- Carries a drone's motor on top and its speed controller below, so that both lift out of their housing as one unit.
- Datum: the motor's axis, on the tops of the housing's posts; x along the arm.
- Posts: four, at radius 36 mm and 45° to x. M3 screws come up through them and stand 3.5 mm out.
- Motor: flat base 48 mm across, with four M4 threads on a 36 mm circle, on x and y. Its shaft's retaining screw, 17.6 mm across, sits in the centre underneath.
- Controller: two M3 screws from below at x ±32, standing 3 mm out of its ears.
- The unit passes a 90 mm opening.
- Thrust 55 N, torque 1.9 N m; cooling air flows upward past it.
- 3,000 a year.

A full disc would shut off the cooling air, so the seat is a star. Its middle is a 48 mm round that backs the motor's base, with four 12 mm wide arms to the posts and two 9 mm ones to the controller's screws.

- Cut by laser from 3 mm aluminium 6061, flat and cheap.
- Each post takes about 14 N of thrust, 12 mm outside the motor's base. That bends an arm with 165 N mm, or 9 MPa.
- Three millimetres also gives six turns of M3 thread. All six threads are tapped in the plate, so there are no nuts to lose inside the housing.
- The motor's four holes are plain 4.5 mm, as its screws come from below.
- A 20 mm hole in the middle leaves the shaft's retaining screw within reach once the controller is off.
- The arms end at radius 42 mm and pass the opening with 3 mm to spare.

The model, in build123d:

```python
"""Motor seat."""

from math import cos, hypot, radians, sin
from build123d import *

CLEARANCE = {2.2: 2.5, 2.5: 2.9, 3: 3.4, 4: 4.5}
POST_R = 36
SEAT_T, SEAT_HUB, SEAT_HOLE, SEAT_SPOKE = 3, 24, 20, 12
ESC_SCREWS = 64
MOTOR_SCREWS = 36


def circle_of(diameter, count=4, start=45):
    return [(diameter / 2 * cos(radians(start + 360 * i / count)), diameter / 2 * sin(radians(start + 360 * i / count))) for i in range(count)]


def seat_threads():
    return circle_of(2 * POST_R) + circle_of(ESC_SCREWS, 2, 0)


with BuildPart() as part:
    with BuildSketch():
        Circle(SEAT_HUB)
        with PolarLocations(0, 2, 45, 180):
            SlotCenterToCenter(2 * POST_R, SEAT_SPOKE)
        SlotCenterToCenter(ESC_SCREWS, SEAT_SPOKE - 3)
        fillet([v for v in vertices() if abs(hypot(v.X, v.Y) - SEAT_HUB) < 0.01], 2)
        Circle(SEAT_HOLE / 2, mode=Mode.SUBTRACT)
        with Locations(circle_of(MOTOR_SCREWS, 4, 0)):
            Circle(CLEARANCE[4] / 2, mode=Mode.SUBTRACT)
        with Locations(seat_threads()):
            Circle(3 / 2, mode=Mode.SUBTRACT)
    extrude(amount=SEAT_T)

result = part.part
```
